Inside a robot's turning drum a motor pinion drives the hollow input of a large reducer through one gear, 120 a year, which runs in grease at up to 650 rpm. The pinion has 25 straight teeth of module 2.5, 36 mm wide, and its axis is 172.5 mm from the reducer's; the input's end face, taken as zero, has a spigot of 139.9 mm, 10 mm high, and six M8 threads on a 168 mm circle, and the pinion's teeth reach from 3 below that face to 33 above. A lid closes the space 35 mm above the face, a 120 mm tube passes up the middle, and the motor's peak is 71 N m.

The centre distance sets the teeth: 2 x 172.5 / 2.5 - 25 = 113. At 120 a year the blank is turned and the teeth are hobbed. 16MnCr5 lets them be case-hardened for long running. Hardening can warp the ring by a tenth of a millimetre, and H7 allows the bore 0.04, so bore, underside and tooth flanks get grinding stock and are ground afterwards.

- **Face:** 30 mm, so the pinion overlaps it by 3 mm at each side and small height errors cost no contact. The lid stays 5 mm clear.
- **Tooth load:** 71 / 0.03125 = 2.3 kN, or about 70 MPa at the tooth's root.
- **Bore:** 140 H7 centres the gear on the spigot, with a lead-in at the lower edge.
- **Screws:** their heads sink 9 mm deep, below the top face, and 21 mm of steel stay under them. At 15 kN each, friction holds 6 x 15 x 0.1 x 84 = 756 N m against a peak of 321, so no key is needed.

The model, in CadQuery:

```python
"""Centre gear."""

import math
import cadquery as cq

CLEAR = {3: 3.4, 4: 4.5, 5: 5.5, 6: 6.6, 8: 9, 10: 11, 12: 13.5, 16: 17.5, 20: 22}
SINK = {6: 11, 8: 15, 10: 18, 12: 20, 16: 26}


def ring(d, count, start=0, centre=(0, 0)):
    turns = [math.radians(start + 360 * k / count) for k in range(count)]
    return [(centre[0] + d / 2 * math.cos(a), centre[1] + d / 2 * math.sin(a)) for a in turns]


def polar(radius, angle):
    return ring(2 * radius, 1, angle)[0]


GEAR_MODULE = 2.5
GEAR_TEETH = 113
GEAR_FACE = 30
GEAR_BORE = 140
GEAR_HOLES = ring(168, 6)


def spur_teeth(module, teeth, backlash):
    """Involute teeth of 20 degrees, the first on +x."""
    pitch = module * teeth / 2
    base, root, tip = pitch * math.cos(math.radians(20)), pitch - 1.25 * module, pitch + module
    involute = lambda r: math.tan(math.acos(base / r)) - math.acos(base / r)
    half = lambda r: math.degrees((math.pi * module / 2 - backlash) / (2 * pitch) + involute(pitch) - involute(max(r, base)))
    low = max(base, root + 0.3 * module)
    foot = half(low) + math.degrees(0.2 * module / root)
    outline = cq.Workplane("XY").moveTo(*polar(root, -foot))
    for k in range(teeth):
        mid = 360 * k / teeth
        outline = (
            outline.lineTo(*polar(low, mid - half(low)))
            .threePointArc(polar(pitch, mid - half(pitch)), polar(tip, mid - half(tip)))
            .threePointArc(polar(tip, mid), polar(tip, mid + half(tip)))
            .threePointArc(polar(pitch, mid + half(pitch)), polar(low, mid + half(low)))
            .lineTo(*polar(root, mid + foot))
        )
        if k < teeth - 1:
            outline = outline.lineTo(*polar(root, mid + 360 / teeth - foot))
    return outline.close()


part = spur_teeth(GEAR_MODULE, GEAR_TEETH, 0.05 * GEAR_MODULE).extrude(GEAR_FACE)

# An H7 bore with a lead-in of 1 x 45 degrees.
part = part.faces(">Z").workplane(origin=(0, 0, GEAR_FACE)).hole(GEAR_BORE)
part = part.faces("<Z").edges(cq.selectors.NearestToPointSelector((0, 0, 0))).chamfer(1)

part = (
    part.faces(">Z")
    .workplane(origin=(0, 0, GEAR_FACE))
    .pushPoints(GEAR_HOLES)
    .cboreHole(CLEAR[8], SINK[8], 9)
)

result = part
```
